Two of these soften the end stop of a robot's base axis, so 3,000 a year. Each is fixed to one side of an upright steel blade, and a hardened lug runs against it.

Datum: the blade's top edge. Its side is flat from 1 to 9.5 mm below that and 15 mm wide. The lug's face is 14 mm wide and covers everything from the top down to 8 mm below it. It arrives parallel to the blade, and should come to bear 2 mm from the steel. The drive can press with 2.0 kN at full torque, and the pad has to stand that many times without coming off or tearing. In a crash the blade bends and is renewed together with its pads. The place is dry, with traces of grease.

The pad is small and heavily pressed, so it needs a hard, tough rubber: urethane of 90 Shore A. Softer rubber would squeeze out from under the lug.

At 2 mm thick it fills the gap that the lug leaves. I make it 14 × 8 mm, as wide as the lug and within the blade's flat, and set it 1 mm below the top edge. The lug then covers 14 × 7 mm of it, and 2.0 kN gives 2,000 / 98 = 20 MPa. That is high for urethane, so repeated pressing is to be tested before release.

It is glued, since a screw head would stand in the lug's way. The corners have a 1 mm radius. A steel-rule die cuts it from sheet, the cheapest way to a flat piece in this number.

CAD program (build123d, mm):

```python
"""J1 stop pad. The origin is the middle of its glued face, 5 mm below the blade's top edge: x across the blade, y up, z toward the lug."""

from collections import namedtuple
from build123d import *

def grid(dx, dy):
    return [(i * dx / 2, j * dy / 2) for i, j in ((1, 1), (-1, 1), (-1, -1), (1, -1))]


PITCH = {2: 0.4, 2.5: 0.45, 3: 0.5, 4: 0.7, 5: 0.8, 6: 1, 10: 1.5}
STOP_PADS = dict(J1=(14, 8, 2), J2=(14, 7, 2), J3=(16, 60, 4))  # urethane rubber, 90 Shore A


def outline(corners):
    """A sketch through corners: u, v, and a radius where the corner is round."""
    with BuildSketch() as sketch:
        with BuildLine():
            Polyline(*[c[:2] for c in corners], close=True)
        make_face()
        for u, v, r in (c for c in corners if len(c) == 3):
            fillet(sketch.vertices().sort_by_distance((u, v, 0))[0], r)
    return sketch.sketch.face()


def turned(profile):
    """A closed profile of (radius, z) revolved about z."""
    return Solid.revolve(Plane.XZ * outline(profile), 360, Axis.Z)


class Holes(namedtuple("Holes", "name frame points d depth kind through well", defaults=("drill", True, None))):
    """kind: drill, tap or ream. A blind one is drilled past its depth and ends in the drill's point; well is a counterbore."""

    @property
    def drill(self):
        return {"drill": self.d, "tap": self.d - PITCH.get(self.d, 0), "ream": round(self.d - 0.2, 1)}[self.kind]

    @property
    def drilled(self):
        return self.depth + (0 if self.through else {"drill": 0, "tap": 3 * PITCH.get(self.d, 0), "ream": 1}[self.kind])

    def solids(self):
        r, core = self.d / 2, self.drill / 2
        top = [(r, -self.well[1]), (self.well[0] / 2, -self.well[1]), (self.well[0] / 2, 0.5)] if self.well else [(r, 0.5)]
        if self.through:
            low = [(0, -self.depth - 0.3), (r, -self.depth - 0.3)]
        else:
            low = [(0, -self.drilled - 0.6 * core), (core, -self.drilled), *([(core, -self.depth), (r, -self.depth)] if core < r else [])]
        hole = turned([*low, *top, (0, 0.5)])
        return [self.frame * Pos(*p) * hole for p in self.points]


def machined(blank, cuts):
    with BuildPart() as part:
        add(blank)
        for cut in (c for c in cuts if not isinstance(c, Holes)):
            add(cut.solids(), mode=Mode.SUBTRACT)
        if holes := [s for c in cuts if isinstance(c, Holes) for s in c.solids()]:
            add(holes, mode=Mode.SUBTRACT)
    return part.part


def stop_pad_corners(joint):
    """The pad's corners: x, y and radius. All are 1 mm on the J1 pad; the J2 pad, another part, has one round end."""
    long, wide, _ = STOP_PADS[joint]
    return [(x, y, wide / 2 - 0.1 if joint == "J2" and x > 0 else 1) for x, y in grid(long, wide)]


joint = "J1"
flat = outline(stop_pad_corners(joint))
thick = STOP_PADS[joint][2]
cuts = ()

with BuildPart() as part:
    extrude(flat, thick)

result = machined(part.part, cuts)
```
